Wanted: a small mitre gear for the wheel drive of a toy, used in three places, 300,000 a year. The datum is the point where the two axes cross, at a right angle.

- Mates: 12 teeth, module 0.7, 20° pressure angle; one mate is another of these gears.
- Two places are on an upright steel shaft, with a knurled 2.5 mm seat and a 3 mm shoulder 5.9 mm from the datum. The gear is pushed on from the datum's side.
- The third is on the wheel axle, also a knurled 2.5 mm seat. There the stop is a 3.4 mm collar, 2.7 mm from the datum, and the gear comes from the other side.
- The chamber's walls are 5.95 mm from the datum along the axle and 5.2 mm from the axle's middle to front and back; its floor is 5.1 mm below the axle's middle. The gear's back may run against the wall.
- Torque: about 40 mN m when the motor stalls; 176 rpm, greased.
- It must not slip on its shaft.

One gear for all three places means one mould, so both its ends have to work as stops. The toe is flat at 2.7 mm and meets the axle's collar. The back ends at 5.9 mm and meets the upright shaft's shoulder. Either way the cone's tip falls on the datum.

Acetal runs well with grease and is injection moulded to fine teeth. The bore is 2.45 mm, 0.05 under the seat, so it grips when pressed on, and the seat's knurl bites into it and carries the torque. Lead-ins at both ends let it go on from either side.

The teeth run from 2.7 to 4.2 mm, then go straight back to a rim at 5 mm. A cut at 9.4 mm diameter keeps the tips 0.5 mm off the chamber at front and back, and 0.4 mm off its floor. At 40 mN m the mean radius of 3.45 mm sees 11.6 N, about 32 MPa at the tooth's foot, which acetal can take for a short stall.

A 5.5 mm hub behind the rim is the only face that rubs on the wall.

CAD program (CadQuery, mm):

```python
"""Bevel gear."""

import math
import cadquery as cq

HEAVY = 0.7
PRESSURE = math.radians(20)
BACKLASH = 0.16
BEVEL_TEETH = 12
GRIP = 0.05
BEVEL_HEEL, BEVEL_TOE, BEVEL_RIM, BEVEL_END, BEVEL_R = HEAVY * BEVEL_TEETH / 2, 2.7, 5, 5.9, 4.7
BEVEL_SEAT = 2.5


def polar(radius, degrees):
    return radius * math.cos(math.radians(degrees)), radius * math.sin(math.radians(degrees))


def half_tooth(teeth, module, shift, radius):
    """Half the angle of an involute tooth at that radius."""
    pitch, involute = teeth * module / 2, lambda a: math.tan(a) - a
    thick = module * (math.pi / 2 + 2 * shift * math.tan(PRESSURE) - BACKLASH / 2)
    return thick / (2 * pitch) + involute(PRESSURE) - involute(math.acos(min(pitch * math.cos(PRESSURE) / radius, 1)))


def bevel(end):
    """Mitre teeth whose cones meet at the origin, carried on straight behind the heel up to end."""
    virtual, cone = BEVEL_TEETH * math.sqrt(2), BEVEL_HEEL * math.sqrt(2)
    steps = [
        (
            math.tan(math.pi / 4 + math.atan(HEAVY * h / cone)),
            math.degrees(half_tooth(virtual, HEAVY, 0, cone + HEAVY * h)) * math.sqrt(2) - 0.3,
        )
        for h in (-1.15, -0.5, 0, 0.45, 0.95)
    ]
    flanks = [(r, 360 * k / BEVEL_TEETH + side * a) for k in range(BEVEL_TEETH) for side in (-1, 1) for r, a in steps[::-side]]
    rings = [
        cq.Wire.makePolygon([cq.Vector(*polar(r * min(z, BEVEL_HEEL), a), z) for r, a in flanks], close=True)
        for z in (BEVEL_TOE, BEVEL_HEEL, end)
    ]
    return cq.Workplane(obj=cq.Solid.makeLoft(rings, True)).intersect(round_z(2 * BEVEL_R, (0, end + 1)))


def round_z(d, span):
    return cq.Workplane("XY", origin=(0, 0, span[0])).circle(d / 2).extrude(span[1] - span[0])


def bore_z(d, span):
    """A bore with a lead-in at both ends."""
    r, (a, b) = d / 2, span
    return (
        cq.Workplane("XZ")
        .polyline([(0, a), (r + 0.12, a), (r, a + 0.3), (r, b - 0.3), (r + 0.12, b), (0, b)])
        .close()
        .revolve(360, (0, 0, 0), (0, 1, 0))
    )


result = (
    bevel(BEVEL_RIM)
    .union(round_z(BEVEL_SEAT + 3, (BEVEL_RIM, BEVEL_END)))
    .cut(bore_z(BEVEL_SEAT - GRIP, (BEVEL_TOE, BEVEL_END)))
)
```
